Fuses, splices, a converter and a brake resistor need a place under a robot's deck. Customers' bolts come through that deck by up to 8 mm, and nothing may touch them.

Measure x forward from the drive axle and y to the right of the centre line. Support comes from four M3 threaded seats at x = 97 and 104, y = ±88, whose faces lie 8 mm below the deck. Each pair may sit 0.65 mm out sideways.

The parts hang below on 3 mm lugs with M3 × 6 screws:
- two splices: x = 135.25, y = ±6.5 and ±26.5;
- two fuse holders: x = 91, y = ±44 and ±64;
- converter: x = 125.5, y = −36 and −89;
- resistor: (114.3, 85.85) and (135.7, 46.15).

Together they weigh 0.1 kg. The resistor gets hot in long braking. Free room runs from x = 64 to 143 and to y = ±95, less two covers that fill the corners behind x = 83.5 and outside y = ±83.5. 500 robots a year.

A flat sheet bridges the two pairs of seats, so the deck needs no further holes and its underside stays free for bolt ends. 5052-H32 is light and spreads the resistor's heat. The outline is laser-cut, and the twelve M3 holes are drilled and tapped in a jig.

The sheet is 3.04 mm thick. An M3 × 6 screw through a 3 mm lug then uses the full thread and ends level with the upper face, so it takes no room from the customers' bolts.

The seats lie 8 mm below the deck, so a tray straight on them would touch a bolt that comes through by the full 8 mm: the gap would be nil. A 1 mm steel spacer, 6 mm across, therefore goes round each of the four seat screws, between seat and tray. The upper face then lies 9 mm below the deck. That leaves 1 mm, and M3 × 8 screws still reach 4 mm into the seats.

The tray is 70 mm long, from x = 70 to 140, and 186 mm wide. Behind x = 87 it narrows to 160 mm, which leaves 3.5 mm to each of the two covers.

At the seats the holes are slots, 5.4 mm long across the robot and 3.4 mm wide. They take up the sideways error of both pairs. Tray and parts weigh about 0.2 kg, so four M3 screws are ample.

CAD program (CadQuery, mm):

```python
"""Power tray. z runs down from its upper face, x backward from the drive axle and y to the left, so the brief's x and y change sign."""

import cadquery as cq

GRID = 30
GRID_X = 5
DRIVE_X = GRID_X - 2 * GRID
DRIVE_Y = 4 * GRID
SPREADER_W = 74
SPREADER_CORNER = 5
SEAT_X, SEAT_HOLES_Y = SPREADER_W / 2 - SPREADER_CORNER, (42, 49)  # how far a pair of seats lies inward and forward of its drive's middle, which is at DRIVE_X, DRIVE_Y
POWER_X, POWER_HALF, POWER_NOTCH, POWER_T, POWER_CORNER, POWER_SLOT = (-140, -70), 93, (-87, 80), 3.04, 3, (5.4, 3.4)
SPLICE_X = -122
SPLICE_Y = 16.5
SPLICE_HOLES = ((-13.25, 10), (-13.25, -10))
FUSE_AT = (-80, 54)
BRANCH_AT = (-80, -54)
FUSE_HOLES = ((-11, 10), (-11, -10))
CONVERTER_AT = (-125.5, -62.5)
CONVERTER_HOLES = ((0, 26.5), (0, -26.5))
RESISTOR_AT = (-125, 66)
RESISTOR_HOLES = ((10.7, -19.85), (-10.7, 19.85))


POWER_SCREWS = [(DRIVE_X - y, side * (DRIVE_Y - SEAT_X)) for side in (1, -1) for y in SEAT_HOLES_Y]  # each goes through a loose 1 mm spacer between seat and tray
LUG_SCREWS = [(x + u, -y + v) for (x, y), holes in (((SPLICE_X, -SPLICE_Y), SPLICE_HOLES), ((SPLICE_X, SPLICE_Y), SPLICE_HOLES), (FUSE_AT, FUSE_HOLES), (BRANCH_AT, FUSE_HOLES),
                                                   (CONVERTER_AT, CONVERTER_HOLES), (RESISTOR_AT, RESISTOR_HOLES)) for u, v in holes]


def power_plate():
    """The notches clear the two covers; the slots take up the sideways error of the seats."""
    (nose, tail), (x, y) = POWER_X, POWER_NOTCH
    half = [(nose, POWER_HALF), (x, POWER_HALF), (x, y), (tail, y)]
    return (
        cq.Workplane("XY")
        .polyline([(u, -v) for u, v in half] + half[::-1])
        .close()
        .extrude(POWER_T)
        .edges("|Z")
        .fillet(POWER_CORNER)
        .pushPoints(POWER_SCREWS)
        .slot2D(*POWER_SLOT, angle=90)
        .cutThruAll()
    )


result = power_plate().pushPoints(LUG_SCREWS).circle(1.5).cutThruAll()  # M3
```
